Closing the top of a quadcopter's folding arm, this half clamps the motor and takes the rotor's lift. From the pivot, x runs outward; z counts from the seam, which is the motor's axis. The motor is 6 mm across and lies from x 11.6 to 26.6; stalled, it twists with 1.6 mN·m, also in warm, damp air. At x 36 a 1.5 mm shaft runs in a 3 x 1.2 mm bush, pushed up at z 2.63 with 0.19 N, and the rotor's hub turns from z 4.8 up. The arm swings 135° on a 4.5 mm pin under a post at z 3.7; a 70° key of 3.3 mm radius on the pin ends at z 2.7. Seen from above, the arm folds anticlockwise, and the key stands from -70° to 0° of the open arm's x. A detent ring of spring steel under the sleeve presses it up with 2 to 5 N. A 3.5 mm pinion on the motor drives a 7.8 mm gear on the rotor's shaft, and two 0.6 mm leads run from the motor's rear round the pin and out at the back. From the lower half, 1.2 mm screws reach z 2.5 at (11.7, ±4.5), (30.2, ±3.3) and (41.8, 0), and 0.9 mm pegs rise 1.4 mm at (21.8, ±4.5). 400,000 a year.

The motor must not turn in its seat, although nylon swells and softens when damp. PA6 is still right for a part that slides on a pin and is knocked daily, so the shape provides the grip.

The cradle is 5.92 mm across for a 6 mm can. A crescent rib 1.2 mm wide and 0.12 mm high crosses it midway between the screws. The half springs over this rib and keeps pressing when the plastic moves.

Two windows over the can and several small slots let heat out. The upper bush is pressed into an eight-sided seat, and the boss round it ends at z 4.5, 0.3 mm under the hub.

The sleeve reaches z 3.7 and bears on the post. Above the key its bore closes round the pin, which guides the arm at the top. Pilots of 0.95 mm take the five screws, and the two peg holes have 0.06 mm of play. The mould parts at the seam.

CAD program (build123d, mm):

```python
"""Upper arm."""

import functools
import math
from collections import namedtuple
from build123d import *

DRAFT = 1
PILOT = 0.95
ARM = 36  # fold axis to rotor axis
FOLD = 135
Z_ARM = 10  # seam of the arm halves and axis of the motor, above the product's floor; Z_CORE, JOURNAL_TOP and KEY_TOP count from that floor too
Z_CORE = 13.7  # lower end of the post
PIN_D = 4.6
PIN_DRAFT = 0.6
JOURNAL_D, JOURNAL_TOP, FOLD_PLAY = 6.6, 7.7, 0.06  # the sleeve runs all round on this journal and on the pin above the key
KEY_SPAN, KEY_TOP = 70, 12.7  # stop key on the journal, with flanks of 0.9 x 4.8: 10 N at the rotor press one with 29 MPa
ARM_W, ARM_SIDE = 8, 2.3
SLEEVE_D, SLEEVE_UP, SLEEVE_DOWN = 8.2, Z_CORE - Z_ARM, 3.2  # the detent ring holds the sleeve up against its post
BLEND_UP = 7.5
BLEND_END = 1.5
FLARE_X = 23
HUMP_R, HUMP_ROOT_R, HUMP_NECK_R = 3.95, 3.5, 3.1
POD_R = 5.5
POD_TOP = [(POD_R - 0.1, ARM_SIDE), (2.4, 3.5), (2.3, 4.5)]
POD_ROOM_R, POD_FLOOR, POD_CEILING, BUSH_Z = 4.1, 2.8, 1.85, 2.65
TUNNEL_R, CHAMBER_R, CHAMBER_X = 2, 2.4, 4.4  # rooms for pinion and leads
ROOT_LUG_UP, POD_LUG_UP = 3.6, 2.7
LUG_D = 2.7  # leaves the least wall that fills round a screw hole
ROOT_LUGS = [(11.7, 4.5), (11.7, -4.5)]
POD_LUGS = [(30.2, 3.3), (30.2, -3.3), (ARM + 5.8, 0)]
PEGS, PEG_D, PEG_LUG_D, PEG_H = [(21.8, 4.5), (21.8, -4.5)], 0.9, 2.2, 1.4
WINDOW_X, WINDOW_W = (15.6, 25.2), 1.8
SLASH_X, SLASH_DX, SLASH_Y, SLASH_L, SLASH_W = 20.4, 1.9, 1.35, 2.15, 0.65
ROOT_VENTS, ROOT_VENT_L, ROOT_VENT_W = [(7, 0), (8.2, 1.8), (8.2, -1.8)], 2.2, 0.9
LEAD_WAY_R, LEAD_WAY_W, LEAD_MOUTH = 3.15, 0.7, (108, 145)  # closed channel in the sleeve's seam, and the angles between which it opens at the back
MOTOR_D = 6
MOTOR_L = 15
MOTOR_X = 26.6
SHAFT_D = 1.5
BUSH_D = 3
BUSH_L = 1.2
MOTOR_SQUEEZE = 0.08  # the arm screws close the cradle by this much on the can
CRADLE_RIB_W, CRADLE_RIB_H, CRADLE_RIB_SPAN = 1.2, 0.12, 150
BUSH_CRUSH = 0.08
Via = namedtuple("Via", "x y")
LOW = (Align.CENTER, Align.CENTER, Align.MIN)


def polar(radius, angle):
    return radius * math.cos(math.radians(angle)), radius * math.sin(math.radians(angle))


def outline(points, plane=Plane.XY):
    """A closed sketch through points: (x, y) is a corner, (x, y, r) a rounded one, Via(x, y) lies on an arc between its neighbours."""
    path = []
    if sum(a[0] * b[1] - a[1] * b[0] for a, b in zip(points, [*points[1:], points[0]])) < 0:
        points = points[::-1]
    for before, point, after in zip([points[-1], *points], points, [*points[1:], points[0]]):
        if len(point) == 2:
            path.append(point)
            continue
        corner = Vector(point[:2])
        back, on = ((Vector(p[:2]) - corner).normalized() for p in (before, after))
        half = math.radians(back.get_angle(on)) / 2
        middle = corner + (back + on).normalized() * point[2] * (1 / math.sin(half) - 1)
        start, end = (corner + way * point[2] / math.tan(half) for way in (back, on))
        path += [(start.X, start.Y), Via(middle.X, middle.Y), (end.X, end.Y)]
    with BuildSketch(plane) as sketch:
        with BuildLine():
            for before, point, after in zip([path[-1], *path], path, [*path[1:], path[0]]):
                if isinstance(point, Via):
                    ThreePointArc(before, tuple(point), after)
                elif not isinstance(after, Via):
                    Line(point, after)
        make_face()
    return sketch.sketch.face()


def turned(points, blends=()):
    """A solid of revolution about z from a profile of (radius, height) points; blends: (point, radius) for corners beside arcs."""
    with BuildPart() as part:
        with BuildSketch(Plane.XZ) as profile:
            add(outline(points))
            for point, radius in blends:
                fillet(profile.vertices().sort_by_distance(point)[0], radius)
        revolve(axis=Axis.Z)
    return part.part


def lean(height, draft=DRAFT):
    return height * math.tan(math.radians(draft))


def drafted(diameter, z):
    """The radius at height z of the pin or the journal, which have that diameter where they meet."""
    return diameter / 2 - lean(z - JOURNAL_TOP, PIN_DRAFT)


def key_sector(first, last, radius):
    """The stop key between those angles, or the way that it sweeps"""
    middle, inner = (first + last) / 2, PIN_D / 2 - 0.5
    return outline([polar(inner, first), polar(radius, first), Via(*polar(radius, middle)), polar(radius, last), polar(inner, last), Via(*polar(inner, middle))], Plane.XY.offset(JOURNAL_TOP))


def along_arm(points):
    """Half a solid of revolution about the motor's axis, above the seam, from (x, radius) points."""
    with BuildPart() as part:
        revolve(outline([(points[0][0], 0), *points, (points[-1][0], 0)]), Axis.X, 180)
    return part.part


def arm_plan():
    """The arm's sides, which flare into the pod."""
    half, reach = ARM_W / 2, ARM - FLARE_X
    radius = (reach ** 2 + half ** 2 - POD_R ** 2) / (2 * (POD_R - half))
    turn = math.degrees(math.atan2(reach, half + radius))
    middle, end = [(FLARE_X + polar(radius, a - 90)[0], half + radius + polar(radius, a - 90)[1]) for a in (turn / 2, turn)]
    return outline([(0, -half), (FLARE_X, -half), Via(middle[0], -middle[1]), (end[0], -end[1]), Via(ARM + POD_R, 0), end, Via(*middle), (FLARE_X, half), (0, half)])


@functools.cache
def arm_room(rim):
    """The rooms of one half, above the seam: leads, motor cradle, pinion and gear"""
    rear, front, grip = MOTOR_X - MOTOR_L - 0.05, MOTOR_X + 0.05, (MOTOR_D - MOTOR_SQUEEZE) / 2
    with BuildPart() as room:
        add(along_arm([(CHAMBER_X, CHAMBER_R - 0.3), (CHAMBER_X + 0.8, CHAMBER_R), (rear, CHAMBER_R), (rear, grip), (front, grip), (front, TUNNEL_R), (ARM - 2.2, TUNNEL_R)]))
        r = BUSH_D / 2 + 0.1
        with Locations((ARM, 0, 0)):
            add(turned([(0, 0), (POD_ROOM_R + 0.05, 0), (POD_ROOM_R, rim - 0.15), (POD_ROOM_R - 0.15, rim), (r + 0.1, POD_FLOOR), (r - 0.2, POD_FLOOR + 0.3), (0, POD_FLOOR + 0.3)]))
        with BuildSketch():
            with Locations((ARM, 0)):
                RegularPolygon((BUSH_D - BUSH_CRUSH) / 2, 8, major_radius=False)
        extrude(amount=BUSH_Z + BUSH_L)
    return room.part


def cradle_rib():
    """A crescent across the upper cradle, midway between the screws. The upper half springs over it, and keeps the can from turning when the nylon is damp and warm"""
    grip, end = (MOTOR_D - MOTOR_SQUEEZE) / 2, 90 - CRADLE_RIB_SPAN / 2
    return outline([polar(grip, end), Via(0, grip + CRADLE_RIB_H), polar(grip, 180 - end), Via(0, grip - CRADLE_RIB_H)], Plane.YZ.offset(SLASH_X))


def arm_shell(sleeve, blend, pod, root_lug, pod_lug):
    """What both halves share, built above the seam."""
    with BuildPart() as arm:
        extrude(arm_plan(), amount=sleeve, taper=2)
        rise = sleeve - 0.15 - ARM_SIDE
        side = [(0, 0), (ARM + POD_R, 0), (ARM + POD_R, ARM_SIDE), (blend, ARM_SIDE), Via((blend + BLEND_END) / 2, ARM_SIDE + rise / 4), (BLEND_END, ARM_SIDE + rise), (0, ARM_SIDE + rise)]
        extrude(outline(side, Plane.XZ), amount=POD_R + 1, both=True, mode=Mode.INTERSECT)
        add(along_arm([(SLEEVE_D / 2 - 0.15, HUMP_ROOT_R - 0.5), (CHAMBER_X + 0.3, HUMP_ROOT_R), (MOTOR_X - MOTOR_L - 1, HUMP_R), (MOTOR_X + 0.3, HUMP_R), (MOTOR_X + 1, HUMP_NECK_R), (ARM - 2, HUMP_NECK_R)]))
        Cone(SLEEVE_D / 2, SLEEVE_D / 2 - lean(sleeve), sleeve, align=LOW)
        with Locations((ARM, 0, 0)):
            add(turned([(0, 1), (pod[0][0] - 0.1, 1), (pod[0][0] - 0.1, pod[0][1]), *pod[1:], (0, pod[-1][1])]))
        for places, diameter, height in ((ROOT_LUGS, LUG_D, root_lug), (POD_LUGS, LUG_D, pod_lug), (PEGS, PEG_LUG_D, PEG_H + 0.2)):
            with Locations(*places):
                Cone(diameter / 2, diameter / 2 - lean(height), height, align=LOW)
        with BuildSketch(Plane.XY.offset(5)):
            with Locations(*ROOT_VENTS):
                RectangleRounded(ROOT_VENT_L + 0.1, ROOT_VENT_W + 0.1, 0.4)
        extrude(amount=-5, taper=DRAFT, mode=Mode.SUBTRACT)
        with Locations((ARM, 0, 0)):
            Cylinder(SHAFT_D / 2 + 0.2, 6, align=LOW, mode=Mode.SUBTRACT)
    return arm.part


@functools.cache
def sleeve_room():
    """The bore of both halves, z from the seam. It follows the draft of journal and pin, and the key's way ends the fold at both ends"""
    mouth, step, top = Z_ARM - SLEEVE_DOWN, JOURNAL_TOP + 0.15, Z_ARM + SLEEVE_UP
    wide, narrow = JOURNAL_D + 2 * FOLD_PLAY, PIN_D + 2 * FOLD_PLAY
    with BuildPart() as room:
        add(turned([(0, mouth), (drafted(wide, mouth), mouth), (drafted(wide, step), step), (drafted(narrow, step) + 0.15, step), (drafted(narrow, step + 0.15), step + 0.15), (drafted(narrow, top), top), (0, top)]))
        extrude(key_sector(-KEY_SPAN - FOLD, 0, wide / 2 - 0.01), amount=KEY_TOP + 0.15 - JOURNAL_TOP, taper=PIN_DRAFT)
    return Pos(0, 0, -Z_ARM) * room.part


@functools.cache
def lead_way():
    """Takes both leads, one above the other, from the lead room round the bore and out at the back of the sleeve. Each half has half its height"""
    inner, outer, out = LEAD_WAY_R - LEAD_WAY_W / 2, LEAD_WAY_R + LEAD_WAY_W / 2, SLEEVE_D / 2 + 0.2
    near, far = LEAD_MOUTH
    with BuildPart() as way:
        extrude(outline([(CHAMBER_X + 1, 0.3), (CHAMBER_X + 1, 1.7), polar(outer, 48), Via(*polar(outer, 75)), polar(outer, near - 8), (*polar(outer + 0.05, near + 6), 0.3), polar(out, near), Via(*polar(out, (near + far) / 2)), polar(out, far),
                         polar(inner, near - 3), Via(*polar(inner, 75)), polar(inner, 45), (CHAMBER_X - 1, 0.9)]), amount=LEAD_WAY_W, both=True)
    return way.part


@functools.cache
def make_upper_arm():
    with BuildPart() as arm:
        add(arm_shell(SLEEVE_UP, BLEND_UP, POD_TOP, ROOT_LUG_UP, POD_LUG_UP))
        add(arm_room(POD_CEILING), mode=Mode.SUBTRACT)
        extrude(cradle_rib(), amount=CRADLE_RIB_W / 2, both=True)
        add(sleeve_room(), mode=Mode.SUBTRACT)
        add(lead_way(), mode=Mode.SUBTRACT)
        with Locations(*[(x, 0, ARM_SIDE - 0.9) for x in WINDOW_X]):
            Box(WINDOW_W, MOTOR_D - 0.2, 4, align=LOW, mode=Mode.SUBTRACT)
        with BuildSketch(Plane.XY.offset(5)):
            for sx in (1, -1):
                for sy in (1, -1):
                    with Locations((SLASH_X + sx * SLASH_DX, sy * SLASH_Y)):
                        Rectangle(SLASH_L, SLASH_W, rotation=45 * sx * sy)
        extrude(amount=-4, taper=DRAFT, mode=Mode.SUBTRACT)
        with Locations(*ROOT_LUGS):
            Cylinder(PILOT / 2, ROOT_LUG_UP - 0.6, align=LOW, mode=Mode.SUBTRACT)
        with Locations(*POD_LUGS):
            Cone(PILOT / 2 - 0.01, PILOT / 2 + 0.02, 4, align=LOW, mode=Mode.SUBTRACT)
        with Locations(*PEGS):
            Cylinder(PEG_D / 2 + 0.03, PEG_H + 0.2, align=LOW, mode=Mode.SUBTRACT)
    return arm.part


result = make_upper_arm()
```
